The head of a walking toy nods because a crank pushes and pulls it through this link. The crank pin's shoulder is 7.2 mm in diameter and the head's pin 5.2 mm. They are 94.5 mm apart, and at both ends the gap along the pins is 2 mm.

Outward of that gap other levers pass, so there is no room there. Inward there are 7 mm more, except near the ends: a crank disc, as it turns, reaches up to 9 mm past its pin towards the head, a gearbox wall 2.2 mm inward of the gap reaches up to 16.5 mm past that pin towards the head, and an arm of 4.1 mm radius surrounds the head's pin, 3 mm inward.

Nodding takes about 2 N. If a child holds the head, a clutch slips at 30 N, but near dead centre we estimate up to 70 N. 200,000 a year.

A long, thin strut in compression fails by buckling, so stiffness decides its section. ABS is stiff enough and cheap to injection mould.

The flat bar is 1.6 mm thick, which leaves 0.4 mm of play in the gap, and 5.6 mm wide. Alone it would bow sideways out of its plane, so a rib 5.2 mm high and 2.4 mm thick runs along the inward face. Now the weaker direction is in the plane of the nod: π² x 2,300 x 29/94.5² is about 74 N. That is well over the clutch's 30 N but barely above the 70 N estimated near dead centre. This is the link's weak point, and a held head has to be tested.

The rib rises over 19 mm at the crank end to pass the gearbox, and over 8 mm at the other to pass the head's arm. The bores have 0.25 mm of running play, with 1.6 mm of wall round them.

CAD program (build123d, mm):

```python
"""Neck link."""

import math
from build123d import *

LEFT = 1
DRAFT = 1
PIN_DRAFT = 0.6


def polar(at, radius, degrees):
    return at[0] + radius * math.cos(math.radians(degrees)), at[1] + radius * math.sin(math.radians(degrees))


def wider(d, length, draft=PIN_DRAFT):
    return d + 2 * abs(length) * math.tan(math.radians(draft))


CRANK = (0, 158)
THROW = 4
CRANK_ANGLE = 168
NECK = (-102, 184)
YOKE_PIN, YOKE_BRACE = (polar(NECK, reach, -82) for reach in (25.5, 18))
NECK_LINK_THICK = 1.6
STUD_D = 5.2
STUD_SHOULDER_D = 7.2
RUNNING = 0.25


def link(long, bores, thick, wide):
    with BuildPart() as bar:
        with BuildSketch():
            Rectangle(long, wide, align=(Align.MIN, Align.CENTER))
            for x, bore in zip((0, long), bores):
                with Locations((x, 0)):
                    Circle(bore / 2 + 1.7)
                    Circle((bore + RUNNING) / 2, mode=Mode.SUBTRACT)
        extrude(amount=thick / 2, both=True)
    return bar.part


def keel(bar_thick, ends, ramps, high, thick, way=-1):
    """A rib along a link against buckling, on the face that looks this way along Z."""
    with BuildPart() as web:
        for z, x0, x1, wide in ((0, *ends, thick), (high, ends[0] + ramps[0], ends[1] - ramps[1], wider(thick, high, -DRAFT))):
            with BuildSketch(Plane.XY.offset(way * (bar_thick / 2 + z))):
                with Locations(((x0 + x1) / 2, 0)):
                    Rectangle(x1 - x0, wide)
        loft(ruled=True)
    return web.part


def crank_pin(side):
    return polar(CRANK, THROW, CRANK_ANGLE + 90 * (1 - side))


LINK_WIDE = 5.6

long = math.dist(crank_pin(LEFT), YOKE_PIN)
with BuildPart() as bar:
    add(link(long, (STUD_SHOULDER_D, STUD_D), NECK_LINK_THICK, LINK_WIDE))
    add(keel(NECK_LINK_THICK, (9.6, long - 4.5), (19, 8), 5.2, 2.4))

result = bar.part
```
